A vacuum pump's rotor is driven through three steel pins that slide in rubber bushes in a fan on the motor shaft. This part sits on the rotor and holds the pins. Measure from the end of the rotor's lead-in cone, toward the motor.

- Rotor stub: 17.98 mm across, ending at 17 mm, with a 6 x 6 x 14 mm key centred at 8 mm and standing 2.5 mm proud.
- Pins: 8 mm across, 30 mm long, equally spaced at radius 21.5 mm. Bushes lie from 28 to 43 mm.
- The fan's face is at 26 mm. Its washer, 22 mm across, starts at 24 mm and its screw head, 10 mm across, at 18 mm, both on the axis.
- The pump's bearing plate ends at −1.5 mm.
- Torque 2.5 N·m at 2,850 rpm; the part must not creep along the stub.
- Oily air, up to 85 °C. Yearly need: 1,500.

Everything here is round except the keyway, so I turn the hub from free-cutting steel bar and broach the keyway through. It is 22 mm long, 2 mm short of the fan's washer. The 18 mm bore runs right through, because the fan screw's head reaches 4 mm into it.

A disc 64 mm across and 10 mm thick carries the pins in holes 0.02 mm under size, pressed in, with 6.5 mm of steel outside them. Pressed flush with the disc's front, they reach 14 mm into the bushes. Shared evenly, each takes 2.5 / 0.0215 / 3 = 39 N.

The boss is 35 mm across, which leaves 5.7 mm over the keyway. The key sees 2.5 / 0.009 = 278 N on 20 mm² of flank, or 14 MPa. An M5 set screw 7 mm from the end presses on the key and stops the hub from creeping. Blackening is enough in oily air.

The part in CadQuery (millimetres):

```python
"""Coupling hub."""

import cadquery as cq

STUB_D = 18
KEY_W = 6
COUPLING_D, COUPLING_BOSS_D, COUPLING_L, COUPLING_T = 64, 35, 22, 10
PIN_R = 21.5
PIN_D = 8
PIN_GRIP = 0.02
GRUB_D, GRUB_Z, GRUB_DEPTH = 5, 7, 7.5
HUB_KEYWAY = 2.8

boss = cq.Workplane("XY").circle(COUPLING_BOSS_D / 2).extrude(COUPLING_L)
flange = (
    cq.Workplane("XY", origin=(0, 0, COUPLING_L - COUPLING_T))
    .circle(COUPLING_D / 2)
    .extrude(COUPLING_T)
)
bore = cq.Workplane("XY").circle(STUB_D / 2).extrude(COUPLING_L)
keyway = cq.Workplane("XY").box(
    STUB_D / 2 + HUB_KEYWAY, KEY_W, COUPLING_L, centered=(False, True, False)
)
pin_holes = (
    cq.Workplane("XY", origin=(0, 0, COUPLING_L))
    .polarArray(PIN_R, 60, 360, 3)
    .circle((PIN_D - PIN_GRIP) / 2)
    .extrude(-COUPLING_T)
)
grub_hole = (
    cq.Workplane("YZ", origin=(COUPLING_BOSS_D / 2, 0, GRUB_Z))
    .circle(GRUB_D / 2)
    .extrude(-GRUB_DEPTH)
)

result = boss.union(flange).cut(bore).cut(keyway).cut(pin_holes).cut(grub_hole)
```
